Wires to a gimbal's camera come up through a hollow pivot, turn sideways and run off along a bracket. The open top of the pivot needs a cover against dust and snagging.

Datum: the bracket's top face, z = 0, on the pivot's axis.
- Opening: a 16.2 mm bore, free to a depth of 10 mm. Below that the pivot's head turns.
- Wires: five thin silicone leads, about 2.5 mm as a bundle, leaving to the rear just above z = 0.
- The pivot turns through 180°, and the wires twist with it; they must not be pinched.
- The wires are already laid when the cover is fitted, and at any later service they have plugs on both ends.
- It should come off by hand for service.
- 1,000 a year.

With plugs on both ends, the wires can't be threaded through a small hole, so the cover must drop over them as they lie. I give it a slot 5 mm wide at the rear, open at the bottom and reaching up to z = 5.

It is turned from acetal and slotted on the mill; a piece this simple isn't worth a mould at 1,000 a year. The plug is 16.3 mm across, 0.1 mm more than the bore, and goes 4 mm deep, well above the turning head. The slot makes it a C that closes a little, so it pushes in by hand, is held by friction alone, and pulls out by hand. A taper at its lower end starts it.

Inside it is hollow, 13 mm across and up to z = 6.5, so the twist spreads over a free length of wire and isn't forced into one bend. An 18 mm rim seats on the bracket and gives the fingers a hold; the top is closed, 1.5 mm thick.

The part in build123d (millimetres):

```python
"""Idler cap. The bracket's top face, z = 0 in the brief, lies at z = IDLER_TOP here; the rear is +y."""

import math
from build123d import *

IDLER_TOP = 104
IDLER_CAP = [(6.5, 100), (7.7, 100), (8.15, 100.8), (8.15, IDLER_TOP), (9, IDLER_TOP), (9, 111), (8, 112), (0, 112), (0, 110.5), (6.5, 110.5)]
CAP_SLOT = (5, 109)  # width, and z of its upper end; open below, so that the cap drops over the laid wires


def outline(points, plane=Plane.XY, radius=0, inside=0):
    """A polygon, with a radius on all its corners, or on the inside ones only."""
    if sum(a[0] * b[1] - a[1] * b[0] for a, b in zip(points, points[1:] + points[:1])) < 0:
        points = points[::-1]
    hollow = [b for a, b, c in zip(points[-1:] + points, points, points[1:] + points) if (b[0] - a[0]) * (c[1] - b[1]) < (b[1] - a[1]) * (c[0] - b[0])]
    with BuildSketch(plane) as sketch:
        Polygon(*points, align=None)
        if inside:
            fillet([v for v in sketch.vertices() if any(math.dist((v.X, v.Y), p) < 0.01 for p in hollow)], inside)
        if radius:
            fillet(sketch.vertices(), radius)
    return sketch.sketch


def panels(w, h, radius, spots=((0, 0),), plane=Plane.XY):
    with BuildSketch(plane) as sketch:
        with Locations(*spots):
            RectangleRounded(w, h, radius) if radius else Rectangle(w, h)
    return sketch.sketch


def level(z):
    return Plane.XY.offset(z)


with BuildPart() as cap:
    revolve(outline(IDLER_CAP, Plane.XZ), Axis.Z)
    extrude(panels(CAP_SLOT[0], 10, 0, [(0, 5)], level(CAP_SLOT[1])), -10, mode=Mode.SUBTRACT)

result = cap.part
```
